- Closes the opening through which a robot's electrics drawer comes out, and is what the technician pulls.
- y from the front edge of the robot's deck (the sloping console reaches 70 mm further forward), z from the bench.
- Side wall, flat: opening from y 80 to 520, open at the bottom, top at z 120. M4 nuts at y 70 and 530, z 55 and 110.
- Drawer: upright flange flush with the wall's outer face, M4 nuts at y 215 and 385, z 51. It needs an earth contact with this part.
- The wall's lower edge is at z 25.
- Pull: an 8 kg drawer sliding on steel.
- 300 a year.

With wall and flange flush, a flat sheet can lie on both: 1.5 mm DC01, laser-cut, no folds, powder coated. The patch that meets the drawer's flange is masked, so the two screws there also earth the panel.

It runs from y 60 to 540, 20 mm past the opening on each side, which takes in the wall's screws at 70 and 530. At the top it overlaps by 8 mm.

There is no handle to buy or break. The lower edge hangs to z 15, 10 mm below the wall, and fingers hook behind it with 15 mm left above the bench.

Four screws free the drawer. The other two stay in and keep the front on it. All six holes are 5.2 for M4, since they must match nuts in two separate pieces.

The part in CadQuery (millimetres):

```python
"""Drawer front, drawn lying flat: x is the brief's y, y is the brief's z, and z points outward from the wall's outer face."""

import cadquery as cq

SHEET_CLEARANCE = {3: 4, 4: 5.2}  # in folded sheet, to take up the bends' scatter
SHEET = 1.5
DOOR_Y, DOOR_Z = (60, 540), (15, 128)  # its lower edge hangs under the base as a grip
DOOR_SCREWS, DOOR_TRAY_SCREWS = [(y, z) for y in (70, 530) for z in (55, 110)], [(y, 51) for y in (215, 385)]


def slab(x0, x1, y0, y1, z0, z1, radius):
    """A block with round upright edges."""
    return (
        cq.Workplane("XY", origin=(x0, y0, z0))
        .box(x1 - x0, y1 - y0, z1 - z0, centered=False)
        .edges("|Z")
        .fillet(radius)
    )


def make_drawer_front():
    holes = (
        cq.Workplane("XY")
        .pushPoints(DOOR_SCREWS + DOOR_TRAY_SCREWS)
        .circle(SHEET_CLEARANCE[4] / 2)
        .extrude(SHEET)
    )
    return slab(*DOOR_Y, *DOOR_Z, 0, SHEET, 4).cut(holes)


result = make_drawer_front()
```
